A strut props the ridge of a combat robot's plough from below, and one is needed a year. Its lower end stands on a steel hinge tube of 35 mm diameter; distances are from that tube's axis. The strut leans 20° forward from upright and meets the underside of the ridge at 227 mm. The ridge is a sheet folded by 33° with an inside radius of 7 mm, and it slopes down forward at 47° to the floor. Two slanting braces are welded to the strut's sides at 210 mm, at 39° to it. An opponent landing on the ridge can press 2.3 kN along the strut. All its joints are welded.

This is a slender column, so I check buckling first. A round rod of 8 mm and 209 mm free length, taken as pinned at both ends, buckles at π² × 205,000 × 201 / 209² = about 9.3 kN. That is four times the load. Plain compression is 2,300 / 50.3 = 46 MPa.

The lower end is cut square and stands on the crown of the tube, where the weld fills the gap at its sides. The upper end is mitred at 47 - 20 = 27°, so that it lies along the slope of the ridge. Its two sides touch the sheet's flanks inside the fold, which gives the weld metal to hold on both.

Bright 42CrMo4 rod needs only two saw cuts, and its round side takes the braces at any angle.

The model, in CadQuery:

```python
"""Ridge post."""

import math
import cadquery as cq

POD_H = 254
HINGE_X = 436
BOSS_D = 35
ROD_D = 8
POST_LEAN = 20
APEX_Y = 457
APEX_Z = 392
RIDGE_SLOPE = 47
BLADE_FOLD = 33
BLADE_BEND_R = 7
HINGE = cq.Vector(0, HINGE_X, POD_H / 2)
BLADE = cq.Plane(
    origin=(0, APEX_Y, APEX_Z),
    xDir=(1, 0, 0),
    normal=(0, math.sin(math.radians(RIDGE_SLOPE)), math.cos(math.radians(RIDGE_SLOPE))),
)
POST_MITRE = RIDGE_SLOPE - POST_LEAN
FOLD_SEAT = (BLADE_BEND_R - ROD_D / 2 * math.sin(math.radians(BLADE_FOLD / 2))) / math.cos(math.radians(BLADE_FOLD / 2))
POST_END = (FOLD_SEAT - BLADE.toLocalCoords(HINGE).z) / math.cos(math.radians(POST_MITRE))
start = BOSS_D / 2
end = POST_END
end_mitre = POST_MITRE

mitre = (
    cq.Workplane("XY", origin=(0, 0, end))
    .transformed(rotate=(0, -end_mitre, 0))
    .rect(4 * ROD_D, 4 * ROD_D)
    .extrude(2 * ROD_D)
)

rod = (
    cq.Workplane("XY", origin=(0, 0, start))
    .circle(ROD_D / 2)
    .extrude(end - start + ROD_D)
    .cut(mitre)
)

result = rod
```
